- A flat cover shields the drive under a saw's rotating chuck. This part keeps water and silicon slurry out of the hole where the chuck's shaft comes through.
- Datum: the cover's top face, z = 0. The cover is powder-coated aluminium, 2 mm thick, with a 160 mm hole.
- The chuck's base turns above, on the same axis. Its skirt is 180 mm inside, and its lower edge is at z = 4. Inside the skirt, its underside is at z = 23.
- Long keys, up to 7 mm thick, pass down through the hole on a 144 mm circle to level the chuck.
- Nothing may touch the turning base. There is no load but spray and standing water.
- One per machine, 100 machines a year.

Water runs over the cover and would drop straight through the hole, so the hole needs a rim. A rubbing seal would add friction to an axis that has to turn finely. A plain ring inside the chuck's skirt does it without contact.

The ring is 18 mm high. The skirt overlaps it by 14 mm, so spray has to turn upward and climb before it can get in. Above the ring 5 mm stays free, and the outside, at 170 mm, is 5 mm from the skirt. These gaps are wide enough that a slightly misplaced cover doesn't rub.

The bore equals the cover's hole, 160 mm, and leaves the levelling keys 4.5 mm.

It is a length of aluminium tube with a 5 mm wall, sawn off and anodised black. The wall's end gives a flat ring 5 mm wide, enough to bond it to the cover with a watertight joint and no screw holes. Ring and cover also expand alike.

CAD program (build123d, mm):

```python
"""Cover collar."""

import math
from build123d import *

X, Y, Z = Vector(1, 0, 0), Vector(0, 1, 0), Vector(0, 0, 1)


def axes(origin, x, z):
    return Location(Plane(origin, x_dir=x, z_dir=z))


COVER_HOLE = 160
COLLAR_WALL = 5


def outline(corners):
    """A closed sketch through corners (u, v) or (u, v, radius); a negative radius is a chamfer of that size."""
    spots, turns, edges = [Vector(*corner[:2]) for corner in corners], [], []
    for k, (spot, corner) in enumerate(zip(spots, corners)):
        if len(corner) == 2:
            turns.append([spot])
            continue
        back, on = (spots[k - 1] - spot).normalized(), (spots[(k + 1) % len(spots)] - spot).normalized()
        radius, half = corner[2], math.radians(back.get_angle(on)) / 2
        run = radius / math.tan(half)
        crown = spot + (back + on).normalized() * (radius / math.sin(half) - radius)
        turns.append([spot + back * run, crown, spot + on * run] if radius > 0 else [spot - back * radius, spot - on * radius])
    for k, turn in enumerate(turns):
        if (turns[k - 1][-1] - turn[0]).length > 1e-6:
            edges.append(Edge.make_line(turns[k - 1][-1], turn[0]))
        if len(turn) > 1:
            edges.append(Edge.make_three_point_arc(*turn) if len(turn) == 3 else Edge.make_line(*turn))
    return Face(Wire(edges))


def turned(profile, axis=Z, mode=Mode.ADD):
    """A profile of (radius, place along the axis), revolved."""
    body = revolve(Plane.XZ * outline(profile), Axis.Z, mode=Mode.PRIVATE)
    add(body if axis is Z else axes((0, 0, 0), Y, X) * body, mode=mode)


def barrel(d, span, bore=0, axis=Z, mode=Mode.ADD):
    turned([(bore / 2, span[0]), (d / 2, span[0]), (d / 2, span[1]), (bore / 2, span[1])], axis, mode)


d = COVER_HOLE + 2 * COLLAR_WALL
length = 18
bore = COVER_HOLE

with BuildPart() as piece:
    barrel(d, (0, length), bore)

result = piece.part
```
